Nitrogen on one side and oil on the other: this piece keeps them apart in a damper's reservoir. It slides in a honed, anodised 44 mm bore, 60 mm long between the head and the closed gas end. Gas pressure is 12 bar cold and up to 35 bar hot, nearly the same on both faces. Each full damper stroke moves it 11 mm, at up to 0.26 m/s. It needs about 8 mm of spare travel towards the oil for when the oil cools, and at least 30 mm of gas behind it at rest. With no oil in, the gas presses it against the head's rim, which is open inside 36 mm. 400 a year.

It must follow the oil quickly and never tilt, so it should be light, yet long enough to guide itself. I turn it from 6061 aluminium, 18 mm long and 43.7 mm across, which leaves 34 mm for the gas.

An O-ring of 2.5 mm cord sits near the oil face. A split PTFE band, 5 mm wide, runs behind it and keeps metal off the bore. A cup in the gas side, 34 mm wide and 12 mm deep, takes out weight, down to about 40 g, and adds 11 mL of gas, so the pressure rises less over the stroke.

The floor left is 6 mm thick. Pressed on the head's rim by 35 bar with no oil, it would rest freely round the 36 mm opening and see about 1.24 × 3.5 × (18 / 6)² = 39 MPa, where 6061-T6 yields at about 240.

The part in FreeCAD (millimetres):

```python
"""Floating piston."""

import FreeCAD as App
import Part
from FreeCAD import Vector

BAND_T = 1.5
RES_BORE = 44
FLOAT_L = 18
FLOAT_CUP_D = 34
FLOAT_CUP_L = 12
FLOAT_BAND_Z = 10
FLOAT_BAND = 5
GLAND = {1.5: (1.2, 2.1), 2: (1.6, 2.7), 2.5: (2, 3.3)}
RINGS = {"Floating piston": (RES_BORE, 2.5, 3)}


def groove(root, z0, width):
    base = Vector(0, 0, z0)
    return Part.makeCylinder(50, width, base).cut(Part.makeCylinder(root / 2, width, base))


def gland(name):
    d, cord, z = RINGS[name]
    depth, width = GLAND[cord]
    return groove(d - 2 * depth, z, width)


piston = Part.makeCylinder((RES_BORE - 0.3) / 2, FLOAT_L)
piston = piston.cut(gland("Floating piston"))
piston = piston.cut(groove(RES_BORE - 2 * BAND_T, FLOAT_BAND_Z, FLOAT_BAND))
piston = piston.cut(
    Part.makeCylinder(FLOAT_CUP_D / 2, FLOAT_CUP_L, Vector(0, 0, FLOAT_L - FLOAT_CUP_L))
)

end_edges = [
    e for e in piston.Edges
    if abs(e.CenterOfMass.z) < 1e-5 or abs(e.CenterOfMass.z - FLOAT_L) < 1e-5
]
piston = piston.makeChamfer(0.8, end_edges)

result = piston
Part.show(result)
```
